The last gear of a robot's forearm roll drive sits on the forearm tube and passes 200 Nm, 500 Nm at peak, in both directions, running in oil. Its seat on the iron tube is 75 mm across over a 55 mm bore, with an 8 mm key, and it fills the 27.5 mm between a lock nut and the shim of a taper bearing, through which the nut's clamping force passes. It is driven by a module 1.5 pinion of 13 teeth with +0.3 profile shift, 24 mm wide, whose axis lies 87.75 mm away and whose teeth begin 1 mm before the nut's face; the ratio is 8, and 1,500 wheels are needed a year.

A ratio of 8 to 13 teeth gives 104 teeth, and the fixed centre distance calls for −0.3 profile shift against the pinion's +0.3. At peak the teeth carry 500 / 0.078 = 6.4 kN. That calls for a hard surface, so the wheel is 16MnCr5, turned, hobbed and case-hardened. Hardening moves the bore and the teeth by some hundredths of a millimetre, too much for the grip and the play below, so the wheel is turned and hobbed with grinding stock, and the bore and the tooth flanks are ground to size afterwards.

The teeth are 22 mm wide, which leaves the pinion 1 mm longer at each end. A 90 mm hub makes up the 27.5 mm between nut and shim.

Torque that reverses would work a key loose, so friction carries it. The bore is 0.06 mm under the seat. That gives about 27 MPa of pressure over 26 mm of grip and, at a friction of 0.12, 27 × π × 75² × 26 × 0.12 / 2 = 740 Nm, against 500. The keyway only sets the wheel's angle. Only 0.015 mm is taken off the teeth for play.

CAD program (CadQuery, mm):

```python
"""Roll wheel."""

import math
import cadquery as cq


def polar(radius, angle):
    return radius * math.cos(math.radians(angle)), radius * math.sin(math.radians(angle))


LEAD_IN = 0.5
HUB_GRIP = 0.06  # the wrist's hubs are this much under the shaft and carry the peak torque by friction; keys clock them

# Gear
MODULE = 1.5
TEETH = 104
GEAR_WIDTH = 22
BACKLASH = 0.015  # the backlash comes off each gear's teeth
SHIFT = -0.3
PRESSURE = 20

# DIN 6885 A, with the depths of its keyways
KEY_WIDTH = 8
KEY_HUB = 3.3

TUBE_REAR_BEARING_WIDTH = 20
SHIM = 0.5  # DIN 988, measured at assembly and ground to size
TUBE_REAR_X = 202
ROLL_WHEEL_X = 154
ROLL_WHEEL_BORE = 75
ROLL_SHOULDER = TUBE_REAR_X - TUBE_REAR_BEARING_WIDTH - SHIM
HUB_D = 90

tip = MODULE * (TEETH + 2 + 2 * SHIFT)
bore = ROLL_WHEEL_BORE - HUB_GRIP
length = ROLL_SHOULDER - ROLL_WHEEL_X


def half_tooth(radius, pitch, thickness, pressure):
    """Half the angle of an involute tooth at that radius, in degrees."""
    base = pitch * math.cos(math.radians(pressure))
    involute = lambda r: math.tan(math.acos(base / r)) - math.acos(base / r)
    return math.degrees(thickness / (2 * pitch) + involute(pitch) - involute(radius))


def tooth_gaps():
    """All that lies outside the teeth, with a tooth on +x."""
    pitch = MODULE * TEETH / 2
    thickness = MODULE * (math.pi / 2 + 2 * SHIFT * math.tan(math.radians(PRESSURE))) - BACKLASH
    root = pitch - MODULE * (1.25 - SHIFT)
    top = tip / 2 + 0.1
    # radius and half angle at the foot, the middle and the top
    flank = [(r, half_tooth(r, pitch, thickness, PRESSURE)) for r in (root, (root + top) / 2, top)]

    sketch = cq.Workplane("XY").circle(tip)
    for k in range(TEETH):
        angle = 360 * k / TEETH
        rising = [polar(r, angle - a) for r, a in flank]
        falling = [polar(r, angle + a) for r, a in flank[::-1]]
        sketch = sketch.moveTo(*rising[0]) if k == 0 else sketch.lineTo(*rising[0])
        sketch = sketch.threePointArc(*rising[1:]).lineTo(*falling[0]).threePointArc(*falling[1:])
    return sketch.close().extrude(GEAR_WIDTH)


# blank, with a lead-in at each square outer corner
wheel = (
    cq.Workplane("XY")
    .circle(tip / 2)
    .extrude(GEAR_WIDTH)
    .faces(">Z")
    .edges()
    .chamfer(LEAD_IN)
    .faces(">Z")
    .workplane()
    .circle(HUB_D / 2)
    .extrude(length - GEAR_WIDTH)
    .faces(">Z")
    .workplane()
    .hole(bore)
    .faces("<Z or >Z")
    .edges()
    .chamfer(LEAD_IN)
)

wheel = wheel.cut(tooth_gaps())

keyway = cq.Workplane("XY").box(bore / 2 + KEY_HUB, KEY_WIDTH, length, centered=(False, True, False))

result = wheel.cut(keyway)
```
